A toy excavator's cab needs a removable roof that a child can lean on with 100 N. Two side walls 2.5 mm thick carry it, with mid-planes at ±19.75 mm from the centreline; each has one tab pointing up, 9 mm long and 2.2 mm high with a slit for a 2 mm screw, and the middle of these tabs is the lengthwise datum. The walls' top edges run from 23.4 mm ahead of it to 25 mm behind it. A water hose bends past in front, so nothing may stand more than 28 mm ahead of the datum. The yearly number is 20,000.

The load asks for a plate that rests on both walls over their whole length. The roof is a laser-cut rectangle of 2.5 mm plywood, 52 mm long and 46 mm wide, with corners of 3 mm radius.

It reaches 26.5 mm ahead of the tabs. That covers the walls' front ends by 3 mm and stays out of the hose's way. At the sides it overhangs the walls by 2 mm.

With 100 N in the middle of the 39.5 mm span, the moment is 100 × 39.5 / 4 = 988 N·mm. If the full length shares it, the stress is 988 / 54 mm³ = 18 MPa. A single knuckle loads less of the length, so this needs a test.

Two slots of 9.25 × 2.75 mm take the tabs, and two washer-head screws from above hold the roof down.

The part in build123d (millimetres):

```python
"""Roof. +x points to the tail, and the middle of the walls' tabs is at x = ROOF_TAB; z = 0 is the underside, which rests on the walls."""

from build123d import *

SHEET = 2.5  # basswood model plywood
PLAY = 0.25  # a slot over its tab
TAB = 9
CAB_Y = 19.75
ROOF_FRONT, ROOF_BACK, ROOF_HALF, ROOF_TAB, ROOF_R = 28, 80, 23, 54.5, 3


def slots(points, angle=0):
    with Locations(*points):
        Rectangle(TAB + PLAY, SHEET + PLAY, rotation=angle, mode=Mode.SUBTRACT)


with BuildPart() as roof:
    with BuildSketch():
        with Locations(((ROOF_FRONT + ROOF_BACK) / 2, 0)):
            RectangleRounded(ROOF_BACK - ROOF_FRONT, 2 * ROOF_HALF, ROOF_R)
        slots([(ROOF_TAB, -CAB_Y), (ROOF_TAB, CAB_Y)])
    extrude(amount=SHEET)

result = roof.part
```
